Inside a terminal block, this piece carries 24 A from one wire to the other. Measure from its middle, x along the wire.

1. At x = ±11.45 mm a steel clamp surrounds each end. It is 2.5 mm wide inside and presses the wire up against the underside, from x = 8.8 to 14.1 mm.
2. A 1.9 mm screw tip presses down from above on the same axis. Clamp force is up to 1,200 N.
3. Wires must hold 50 N of pull.
4. Jumpers need an M2.5 thread at x = 0 and openings at x = ±2.8 mm, 1.4 mm along x by 1.8 mm.
5. The housing leaves 31.2 mm of length, 1.77 mm between its ribs, and 4.5 mm of width over the middle 10.4 mm.
6. 300 A for one second must stay under 120 A/mm².
7. Dry indoor air; 5 million a year.

300 A at 120 A/mm² needs 2.5 mm² of copper at the narrowest place, which is beside the M2.5 hole. With 1.6 mm strip and a 4.2 mm wide middle, (4.2 − 2.5) x 1.6 = 2.72 mm² remains there.

The ends narrow to 2.3 mm, so that the clamps slide over them with 0.1 mm a side. Eight V grooves across each underside, 0.25 mm deep at 0.7 mm pitch, leave ridges that bite into the wire over the whole clamping length. Over the grooves 2.3 x 1.35 = 3.1 mm² is left, so the ends are not the bottleneck.

One thickness throughout lets a progressive die pierce and blank the bar and coin its teeth; the middle hole is then tapped. The copper is ETP, rolled hard to stand up to the screw tip, and tinned for the contacts. The tip still beds in a little: 1,200 N on at most 2.84 mm² is 420 MPa or more.

The model, in CadQuery:

```python
"""Current bar."""

import cadquery as cq

axis_x = 11.45
bar_t = 1.6
bar_l = 30.8
bar_w, bar_end_w, bar_middle = 4.2, 2.3, 10
jumper_x, jumper_l = 2.8, 1.4
jumper_w = 1.8  # leaves webs that the die can bear
ridge_pitch, ridge_count, ridge_w, ridge_depth = 0.7, 8, 0.65, 0.25
corner_r = 0.3
thread_d = 2.5
BAR = [(bar_middle / 2, bar_w / 2), (bar_middle / 2 + 0.5, bar_end_w / 2), (bar_l / 2, bar_end_w / 2)]
RIDGES = [side * axis_x + (i - (ridge_count - 1) / 2) * ridge_pitch for side in (-1, 1) for i in range(ridge_count)]

right = BAR + [(x, -y) for x, y in reversed(BAR)]
left = [(-x, -y) for x, y in right]

jumper_holes = (
    cq.Workplane("XY")
    .rarray(2 * jumper_x, 1, 2, 1)
    .rect(jumper_l, jumper_w)
    .extrude(bar_t)
    .edges("|Z")
    .fillet(corner_r)
)

bar = (
    cq.Workplane("XY")
    .polyline(right + left)
    .close()
    .extrude(bar_t)
    .edges("|Z and (<X or >X)")
    .fillet(corner_r)
    .cut(cq.Workplane("XY").circle(thread_d / 2).extrude(bar_t))  # M2.5 for a screwed jumper
    .cut(jumper_holes)
)

# Ridges that bite into the wire
ridges = cq.Workplane("XZ")
for x in RIDGES:
    ridges = ridges.polyline([(x - ridge_w / 2, 0), (x + ridge_w / 2, 0), (x, ridge_depth)]).close()
ridges = ridges.extrude(bar_w, both=True)

result = bar.cut(ridges)
```
